A robot's tool spindle turns in this part, which also closes the front of the wrist. Distances are from the wrist's front face, forward positive.
- Wrist: front face about 78 × 77 mm, Ø64 register 2.5 mm deep, M4 threads on a 62 mm square. Behind the register there is room for a boss of Ø50, back to −22.
- Spindle: two bearings of 25 × 37 × 7 mm, at −22 to −15 and −7 to 0, and a shaft seal of 40 mm outside diameter, 5 mm wide, from +1. The turning tool flange begins at +8.
- Loads: 100 N sideways at +15, and 0.45 kN sideways from a gear at −35. Up to 333 rpm.
- A 3 mm gauge hole, 28 mm off the axis, faces forward.
- It works right above food and is wiped and splashed; paint could chip here.
- 300 are needed yearly.

Both bearings and the seal must share one axis, so they sit in one turned piece. I take 304 stainless bar: it needs no paint, and blackening is enough.

The gear brings most of the load. Its 450 N, 31.5 mm behind the front bearing, puts 450 × 31.5 / 15 = 0.95 kN on the rear one. The 100 N, 18.5 mm ahead of the front bearing, adds 100 × 18.5 / 15 = 0.12 kN when it pushes the opposite way to the gear: 1.07 kN in all. The boss round them is Ø45, a 4 mm wall. Between the seats, an 8 mm land narrows to Ø33; each bearing goes in from its own end and stops against it. The seats are 0.012 mm tight for a press fit. The seal's bore is Ø40, so it goes in from the front after the bearing.

A Ø64 step, 2 mm long, centres the part in the wrist. The plate is 4 mm thick and milled to 76 mm square, close to the wrist's outline. A Ø66 collar brings the front to +7, 1 mm short of the turning flange, and takes the gauge hole.

The model, in FreeCAD:

```python
"""Nose plate. z points forward along the spindle's axis, and the wrist's front face is at z = 51."""

import FreeCAD as App
import Part
from FreeCAD import Vector

LEAD_IN = 0.5
SLIP = 0.04
PRESS = 0.012
CLEARANCE = {3: 3.4, 4: 4.5, 5: 5.5, 6: 6.6, 8: 9}
DRILL_POINT = 0.3  # of its diameter


def corners_of(width, height, centre=(0, 0)):
    return [(centre[0] + i * width / 2, centre[1] + j * height / 2) for i, j in ((1, 1), (-1, 1), (-1, -1), (1, -1))]


def home_mark(x, y, z):
    """Each axis has two, one on either side of its gap. A gauge with two pins goes into both when the axis is at home."""
    d, depth = 3, 3
    core_d, core_depth = core_hole(d, depth)
    point = DRILL_POINT * core_d
    return [
        Part.makeCylinder(d / 2, depth, Vector(x, y, z - depth)),
        Part.makeCylinder(core_d / 2, core_depth, Vector(x, y, z - core_depth)),
        Part.makeCone(0, core_d / 2, point, Vector(x, y, z - core_depth - point)),
    ]


def core_hole(d, depth):
    """Diameter and depth of the drilling under a blind reamed seat."""
    return round(d - 0.2, 1), depth + 0.5


def half_section(points):
    """A face in the xz plane through (radius, z) points."""
    corners = [Vector(r, 0, z) for r, z in points]
    return Part.Face(Part.makePolygon(corners + corners[:1]))


def stepped(start, steps, inside=False, edge=LEAD_IN):
    """A contour from (diameter, z of its end) steps, with its outside corners broken."""
    points, way = [], -1 if inside else 1
    for k, (d, end) in enumerate(steps):
        for z, sense, j in ((start, 1, k - 1), (end, -1, k + 1)):
            drop = way * (d - steps[j][0]) / 2 if 0 <= j < len(steps) else edge * 2
            c = min(edge, drop / 2) if drop > 0.4 else 0
            points += [(d / 2 - way * c, z), (d / 2, z + sense * c)][::sense] if c else [(d / 2, z)]
        start = end
    return points


def spin(outer, inner):
    return half_section([*outer, *inner[::-1]]).revolve(Vector(0, 0, 0), Vector(0, 0, 1), 360)


def rounded_block(width, height, radius, length):
    block = Part.makeBox(width, height, length, Vector(-width / 2, -height / 2, 0))
    upright = [e for e in block.Edges if e.BoundBox.ZLength > length / 2]
    return block.makeFillet(radius, upright)


HEAD_Z = 51
NOSE, NOSE_T, NOSE_SCREWS, NOSE_PILOT = (76, 76, 8), 4, corners_of(62, 62), 56
TOOL_BEARINGS_Z, TOOL_SEAL, TOOL_SEAL_Z, TOOL_Z = (29, 44), (28, 40, 5), 52, 66
NOSE_Z = 58

nose = spin(
    stepped(TOOL_BEARINGS_Z[0], [(45, HEAD_Z - 2), (NOSE_PILOT + 8 - SLIP, HEAD_Z), (106, HEAD_Z + NOSE_T), (66, NOSE_Z)]),
    stepped(TOOL_BEARINGS_Z[0], [(37 - PRESS, TOOL_BEARINGS_Z[0] + 7), (33, TOOL_BEARINGS_Z[1]), (37 - PRESS, TOOL_SEAL_Z), (TOOL_SEAL[1], NOSE_Z)], True),
)
nose = nose.common(rounded_block(*NOSE, TOOL_Z))

NOSE_HOLES = [Part.makeCylinder(CLEARANCE[4] / 2, NOSE_T, Vector(x, y, HEAD_Z)) for x, y in NOSE_SCREWS]
NOSE_MARK = home_mark(0, 28, NOSE_Z)
for hole in NOSE_HOLES + NOSE_MARK:
    nose = nose.cut(hole)

result = nose.removeSplitter()
Part.show(result)
```
